- Outer case of a bench unit that heats and cools tubes; 3,000 a year.
- Datum: middle of the tube block, z up from the bench.
- Base sheet: z 12.5 to 13.5. Two M3 spacers on it reach z 38.5 at (±22, -89.5). Its rear panel is 93 x 39, stands inside the case's rear wall and has M3 nuts at x ±25, z 45.
- Heat unit, 0.6 kg, hangs at (±22, ±35). Its brim, top at z 87.5, carries 3 mm foam; its 76 x 51 collar rises to z 103.
- Lid: 82 x 57 rim rests at z 100. Hinge axis y 34.5, z 102.5; 2 mm pins; knuckles from x ±20 outward, braked by O-rings of 1.5 cord. Its heater's four wires enter the case at (0, 33.5).
- Air leaves the heat sink at x ±50, between y -20 and 20, z 32 to 56.
- Control panel in front: 75 x 54 film, 64 mm of face, read from above. Key board 7 mm behind it. Above the keys an 80 x 36 display, its board 12.7 mm behind the face, under a 68 x 16 x 1 pane; it is screwed to the key board below and held by the case above.
- Room: 125 wide, 170 deep.
- Wiped with ethanol; electrics inside.

One moulding in flame-retardant PC-ABS carries the panel, the lid and the heat unit. Walls are 2.5 mm, and the sides have 1.5 degrees of draft. The front slopes at 51 degrees, so the 64 mm panel face takes only 40 mm of depth.

The lid's seat is a step 3 mm above the deck, which keeps spilled water on the deck out of the opening. A rib under the deck ends 2 mm above the brim and squeezes the 3 mm foam by a third.

Side slides in the mould form nine slots a side, 3 x 24 mm, opposite all but the lowest 5 mm of the air stream. The hinge lugs are 5 mm wide. Seats in them leave the O-rings 1.1 mm, a squeeze of 27%.

The key board's screw holes stand square to the slope, so the mould can't pull them. They are drilled from the front, where the film covers them. The lugs' pin holes and O-ring seats and the two screw holes in the rear wall lie across the pull as well, and are drilled and counterbored after moulding.

CAD program (CadQuery, mm):

```python
"""Housing."""

import math
import cadquery as cq

WIDTH, FRONT_Y, REAR_Y, SKIRT_Z, DECK_Z, DRAFT = 110, -97, 52.5, 12, 97, 1.5
BOW_Y, BOW_R = -20, 350  # the sides curve in toward the front
FRONT_R, REAR_R, SLOPE_R, EDGE_R = 8, 7, 6, 3
SLOPE, SLOPE_Y = 51, -56
STEP_L, STEP_W, STEP_R, STEP_Z = 82, 57, 3.5, 100
VENTS, VENT_PITCH, VENT_W, VENT_H, VENT_Y, VENT_Z = 9, 5.6, 3, 24, 1, 49  # the left side has the same
WALL, LIP, CORE_DRAFT = 2.5, 1.2, 0.5
NOTCH_W, NOTCH_H, NOTCH_LEAN = 90, 28, 3.5  # opening for the rear panel
BOSS_D, PILOT_D, PILOT_DEPTH = 6, 2.3, 7.7  # for 2.9 tapping screws
SMALL_BOSS_D, SMALL_PILOT_D = 4.4, 1.7  # for 2.2 tapping screws
POST_D, SPACER_L, INSERT_D, INSERT_L = 7.4, 25, 4, 5  # the base is screwed to spacers under two bosses
M3_CLEAR = 3.4
PANEL = cq.Plane(cq.Location((0, SLOPE_Y, DECK_Z), (1, 0, 0), SLOPE) * cq.Location((0, -32, 0)))
OVERLAY_L, OVERLAY_W, OVERLAY_R, RECESS, MARGIN = 75, 54, (6, 2), 0.2, 0.2
EMBOSS = 0.3  # the keys are raised in the film
WINDOW_V = 10.5
KEYS = {"program": (-24.5, -11), "up": (-10.5, -6.5), "down": (-10.5, -15.5), "next": (3.5, -11), "start": (21.5, -13)}
PADS = [(KEYS["program"], 8, 8), ((KEYS["up"][0], KEYS["next"][1]), 9.5, 19.5), (KEYS["next"], 8, 8), (KEYS["start"], 12, 12)]  # middle, width, height
PANE_L, PANE_W, PANE_T, PANE_LEDGE = 68, 16, 1, 2  # lies on a ledge of the housing, under the overlay
LCD_W = 36
LCD_SPACER = 4
HOOK_X = 38.5
HOOK_T = 1.2
SWITCH_H = 7
KEY_GAP = 0.15
KEY_DEPTH = RECESS + SWITCH_H + KEY_GAP - EMBOSS
OPENINGS = [(PADS[1][0], 40, 21.5), ((22.5, -11), 16, 21.5)]  # wide, so that the film flexes under 2 N
COLLAR_L = 76
COLLAR_W = 51
COLLAR_R = 1.5
BRIM_Z = 85
BRIM_T = 2.5
HANGERS = [(x, y) for x in (-22, 22) for y in (-35, 35)]  # screws into the deck
DECK_SEAL_GAP = 2
HINGE_Y, KNUCKLE_H, KNUCKLE_X, PIN_D = 34.5, 5, (20, 32), 2
THIN = 1.5
PORT_W = 10
PORT_H = 5
DAM_H = 3.5
LUG_W = 5
LUG_R = 3.8
HINGE_PLAY = 0.3
RING_GAP = 1.1
RING_SEAT_D = 5.8
WIRE_HOLE_Y = 33.5
HINGE = cq.Vector(0, HINGE_Y, STEP_Z + KNUCKLE_H / 2)
BASE_Z = 12.5
BASE_T = 1
POSTS = [(-22, -89.5), (22, -89.5)]
REAR = cq.Plane(
    (0, REAR_Y - WALL, SKIRT_Z),
    (-1, 0, 0),
    (0, math.cos(math.radians(DRAFT)), math.sin(math.radians(DRAFT))),
)
BACK_SCREWS = [(-25, 33), (25, 33)]
BOARD_T = 1.6
KEYPAD_HOLES = [(-33, -11), (12, -11), (33, -11)]
LCD_DEPTH = KEY_DEPTH + BOARD_T + LCD_SPACER
LEDGE_Z = BASE_Z + BASE_T
POST_Z = BASE_Z + BASE_T + SPACER_L


def rise(run, angle):
    return run * math.tan(math.radians(angle))


def at_height(z):
    return cq.Workplane("XY", origin=(0, 0, z))


def on_panel(part, at=(0, 0, 0)):
    """Moves a part from the panel's frame to its place."""
    return cq.Workplane(obj=part.val().moved(PANEL.location * cq.Location(at)))


def over_slope(depth):
    """The space above a plane at this depth under the slope."""
    return cq.Workplane(PANEL).workplane(offset=-depth).rect(300, 300).extrude(100)


def plan(inset):
    """The housing's outline at its lower edge."""
    x, front, rear, r = WIDTH / 2 - inset, FRONT_Y + inset, REAR_Y - inset, BOW_R - inset
    nose = x - r + math.sqrt(r**2 - (BOW_Y - front) ** 2)
    half = math.asin((BOW_Y - front) / r) / 2
    bow_x, bow_y = x - r + r * math.cos(half), BOW_Y - r * math.sin(half)
    outline = (
        cq.Workplane()
        .moveTo(x, BOW_Y)
        .lineTo(x, rear)
        .lineTo(-x, rear)
        .lineTo(-x, BOW_Y)
        .threePointArc((-bow_x, bow_y), (-nose, front))
        .lineTo(nose, front)
        .threePointArc((bow_x, bow_y), (x, BOW_Y))
        .close()
    )
    return (
        cq.Sketch()
        .face(outline.val())
        .vertices("<Y")
        .fillet(FRONT_R - inset)
        .reset()
        .vertices(">Y")
        .fillet(REAR_R - inset)
        .reset()
    )


def hull(inset):
    """The housing's outer form, or with an inset the room in it."""
    return (
        at_height(SKIRT_Z)
        .placeSketch(plan(inset))
        .extrude(DECK_Z - SKIRT_Z - inset, taper=DRAFT)
        .cut(over_slope(inset))
        .faces(cq.selectors.NearestToPointSelector(PANEL.origin.toTuple()))
        .edges("not >Z")
        .fillet(SLOPE_R - inset)
        .faces(">Z")
        .edges()
        .fillet(max(EDGE_R - inset, 1))
    )


def drafted_rib(points, thickness, angle):
    """A rib with this outline in the YZ plane; it thickens upward from its lower end."""
    low, high = min(z for _, z in points), max(z for _, z in points)
    a = thickness / 2
    b = a + rise(high - low, angle)
    sides = cq.Workplane("XZ").polyline([(-a, low), (a, low), (b, high), (-b, high)]).close().extrude(100, both=True)
    return cq.Workplane("YZ").polyline(points).close().extrude(2 * b, both=True).intersect(sides)


def panel_boss(height):
    """Stands behind the slope; its upper side runs along the mould's pull."""
    r = SMALL_BOSS_D / 2
    return drafted_rib([(-r, 0), (r, 0), (r + rise(height, SLOPE + 1), height), (-r, height)], SMALL_BOSS_D, 1)


def display_hook():
    """A rib along the mould's pull; the display's upper edge slides up into its notch."""
    edge = WINDOW_V + LCD_W / 2
    seat = [PANEL.toWorldCoords((0, v, w)) for v, w in ((edge - 4, 0), (edge - 4, -LCD_DEPTH), (edge + 0.5, -LCD_DEPTH))]
    _, y, z = PANEL.toWorldCoords((0, edge, -LCD_DEPTH - BOARD_T - 0.2)).toTuple()
    points = [(s.y, s.z) for s in seat]
    points += [(y, seat[-1].z), (y + 0.1, z - 2), (y + 3, z - 2), (y + 4, DECK_Z), (seat[0].y, DECK_Z)]
    return drafted_rib(points, HOOK_T, CORE_DRAFT)


def rounded_rectangle(length, width, r):
    return cq.Sketch().rect(length, width).vertices().fillet(r).reset()


def overlay_sketch(margin=0):
    return (
        cq.Sketch()
        .rect(OVERLAY_L + 2 * margin, OVERLAY_W + 2 * margin)
        .vertices("<Y")
        .fillet(OVERLAY_R[0] + margin)
        .reset()
        .vertices(">Y")
        .fillet(OVERLAY_R[1] + margin)
        .reset()
    )


def pane_seat():
    """In the panel's frame; its upper wall runs along the mould's pull."""
    v, depth = PANE_W / 2 + MARGIN, RECESS + PANE_T
    return (
        cq.Workplane("YZ", origin=(0, WINDOW_V, 0))
        .polyline([(-v, -depth), (v, -depth), (v + rise(depth, SLOPE + 1), 0), (-v, 0)])
        .close()
        .extrude(PANE_L / 2 + MARGIN, both=True)
    )


def notch_sketch():
    return (
        cq.Sketch()
        .push([(0, (NOTCH_H - 1) / 2)])
        .trapezoid(NOTCH_W, NOTCH_H + 1, 90 - NOTCH_LEAN)
        .reset()
        .vertices(">Y")
        .fillet(2)
        .reset()
    )


post = (
    cq.Workplane(obj=cq.Solid.makeCone(POST_D / 2, POST_D / 2 + 0.2, 20))
    .union(
        cq.Workplane("XZ")
        .polyline([(-THIN / 2, 0), (THIN / 2, 0), (THIN / 2 + 0.2, 20), (-THIN / 2 - 0.2, 20)])
        .close()
        .extrude(5)
    )  # rib to the front wall
    .cut(cq.Workplane().circle(INSERT_D / 2).extrude(INSERT_L + 1))
    .cut(cq.Workplane(obj=cq.Solid.makeCone(INSERT_D / 2 - 0.1, INSERT_D / 2 - 0.3, 20)))
)
bosses = cq.Workplane()
for x, y in POSTS:
    bosses = bosses.union(post.translate((x, y, POST_Z)))
for u, v in KEYPAD_HOLES:
    bosses = bosses.union(on_panel(panel_boss(KEY_DEPTH - WALL + 0.2), (u, v, -KEY_DEPTH)))
for x in (-HOOK_X, HOOK_X):
    bosses = bosses.union(display_hook().translate((x, 0, 0)))
bosses = bosses.cut(over_slope(WALL - 0.5)).cut(at_height(DECK_Z - WALL + 0.5).rect(300, 300).extrude(100))

body = hull(0).cut(hull(WALL))
body = body.cut(at_height(SKIRT_Z).placeSketch(plan(LIP)).extrude(LEDGE_Z - SKIRT_Z))  # rebate for the base
body = body.union(bosses)

# outer step, with the opening for the collar
step = at_height(DECK_Z).placeSketch(rounded_rectangle(STEP_L, STEP_W, STEP_R)).extrude(STEP_Z - DECK_Z)
body = body.union(step.faces(">Z").edges().fillet(0.5))
rib_z = BRIM_Z + BRIM_T + DECK_SEAL_GAP
body = body.union(
    at_height(DECK_Z - WALL)
    .placeSketch(rounded_rectangle(STEP_L - 0.5, STEP_W - 0.5, STEP_R))
    .extrude(rib_z - DECK_Z + WALL, taper=2 * CORE_DRAFT)
)  # rib that bears on the deck seal
body = body.cut(
    at_height(rib_z)
    .placeSketch(rounded_rectangle(COLLAR_L + 0.9, COLLAR_W + 0.9, COLLAR_R + 0.45))
    .extrude(STEP_Z - rib_z, taper=2 * CORE_DRAFT)
)
hanger = cq.Workplane(obj=cq.Solid.makeCone(BOSS_D / 2, BOSS_D / 2 + 0.15, DECK_Z - WALL - BRIM_Z - BRIM_T))
for x, y in HANGERS:
    body = body.union(hanger.translate((x, y, BRIM_Z + BRIM_T)))
body = body.cut(at_height(BRIM_Z + BRIM_T).pushPoints(HANGERS).circle(PILOT_D / 2).extrude(PILOT_DEPTH))

# hinge lugs
lug_h = HINGE.z - DECK_Z + LUG_R
lug_sketch = (
    cq.Sketch()
    .push([(0, lug_h / 2)])
    .trapezoid(2 * LUG_R + 0.6, lug_h, 88)
    .reset()
    .vertices(">Y")
    .fillet(LUG_R - 0.1)
    .reset()
    .push([(0, HINGE.z - DECK_Z)])
    .circle(PIN_D / 2, mode="s")
    .reset()
)
for side in (-1, 1):
    lug = (
        cq.Workplane("YZ", origin=(side * (KNUCKLE_X[0] - HINGE_PLAY - LUG_W / 2), HINGE_Y, DECK_Z))
        .placeSketch(lug_sketch)
        .extrude(LUG_W / 2, both=True)
    )
    ring_seat = (
        cq.Workplane("YZ", origin=(side * (KNUCKLE_X[0] - RING_GAP), HINGE.y, HINGE.z))
        .circle(RING_SEAT_D / 2)
        .extrude(side * RING_GAP)
    )
    body = body.union(lug.cut(ring_seat))

# hole for the lid's wires, with a dam that stands free of the step and above it
body = body.union(
    at_height(DECK_Z)
    .moveTo(0, WIRE_HOLE_Y)
    .slot2D(PORT_W + 2 * THIN, PORT_H + 2 * THIN)
    .extrude(DAM_H, taper=DRAFT)
)
body = body.cut(
    at_height(DECK_Z - WALL)
    .moveTo(0, WIRE_HOLE_Y)
    .slot2D(PORT_W, PORT_H)
    .extrude(DAM_H + WALL, taper=CORE_DRAFT)
)

body = body.cut(
    cq.Workplane("YZ", origin=(0, VENT_Y, VENT_Z))
    .rarray(VENT_PITCH, 1, VENTS, 1)
    .slot2D(VENT_H, VENT_W, 90)
    .extrude(WIDTH, both=True)
)
body = body.cut(cq.Workplane(REAR).placeSketch(notch_sketch()).extrude(WALL + 1, both=True))
body = body.cut(
    cq.Workplane(REAR).pushPoints(BACK_SCREWS).circle(M3_CLEAR / 2 + 0.2).extrude(WALL + 1, both=True)
)

flare = rise(2 * RECESS, SLOPE + 1)
body = body.cut(
    cq.Workplane(PANEL)
    .workplane(offset=-RECESS)
    .placeSketch(
        overlay_sketch(MARGIN),
        overlay_sketch(MARGIN + flare).moved(cq.Location((0, 0, 2 * RECESS))),
    )
    .loft(ruled=True)
)
body = body.cut(on_panel(pane_seat()))
body = body.cut(
    cq.Workplane(PANEL)
    .moveTo(0, WINDOW_V)
    .rect(PANE_L - 2 * PANE_LEDGE, PANE_W - 2 * PANE_LEDGE)
    .extrude(-WALL)
)
# the overlay covers these pilots
body = body.cut(cq.Workplane(PANEL).pushPoints(KEYPAD_HOLES).circle(SMALL_PILOT_D / 2).extrude(-KEY_DEPTH))
for at, w, h in OPENINGS:
    body = body.cut(cq.Workplane(PANEL).moveTo(*at).rect(w, h).extrude(-WALL))

result = body
```
